- Closes one end of a servo rotor's sheet pack, keeps the buried magnets from creeping out, and gives metal that can be drilled away for balancing.
- It sits on a round shaft seat of 36.05 mm. The shaft's key ends before it gets there. An undercut beside the shaft's collar leaves the front plate only 1 mm of that seat, but the collar and the pack hold this plate between them.
- The rotor is 72.8 mm across. The outermost corners of the magnets lie at 34.5 mm radius.
- It turns just past the end of a 74 mm stator bore, which has to pass over the rear plate in assembly. The front plate has 0.8 mm of axial room, to the heads of the bearing retainer's screws, and the rear plate 2.5 mm, to the rear bearing's boss.
- It must not lead the magnets' flux round the end of the pack.
- Up to 4,000 rpm and 115 °C. It must not come loose on the shaft when warm.
- 40,000 a year, two to a motor.

Mild steel would short the magnets' flux, so the plate is stainless 304. It is a plain ring, blanked in a compound die from 2 mm sheet.

Its 71 mm outside covers the magnet corners by 1.0 mm and stays 0.9 mm inside the rotor's radius, so the plate never sets the air gap.

The bore decides whether it stays put. This stainless grows faster than the steel shaft, by about 0.0002 mm a kelvin on 36 mm, which costs 0.02 mm of grip at 115 °C. A punched hole scatters too much for that, so the bore is turned to 35.96 mm, 0.09 mm under the seat. The metal round it yields a little as the plate is pressed on, and the grip that remains exceeds what heat takes away. No keyway is needed. Balancing holes are drilled later, where each rotor needs them.

The part in build123d (millimetres):

```python
"""End plate."""

from build123d import *

ROTOR_BORE = 36
ROTOR_TIGHT = 0.05
END_PLATE_D, END_PLATE_T = 71, 2  # the balancing holes differ from rotor to rotor and are left out
END_PLATE_TIGHT = 0.09  # in a bored hole, so that the stainless plates still grip the shaft when they are warm
CORE_SEAT_D = ROTOR_BORE + ROTOR_TIGHT
END_PLATE_BORE = CORE_SEAT_D - END_PLATE_TIGHT
outside = END_PLATE_D
inside = END_PLATE_BORE
height = END_PLATE_T

with BuildPart() as part:
    with BuildSketch():
        Circle(outside / 2)
        Circle(inside / 2, mode=Mode.SUBTRACT)
    extrude(amount=height)

result = part.part
```
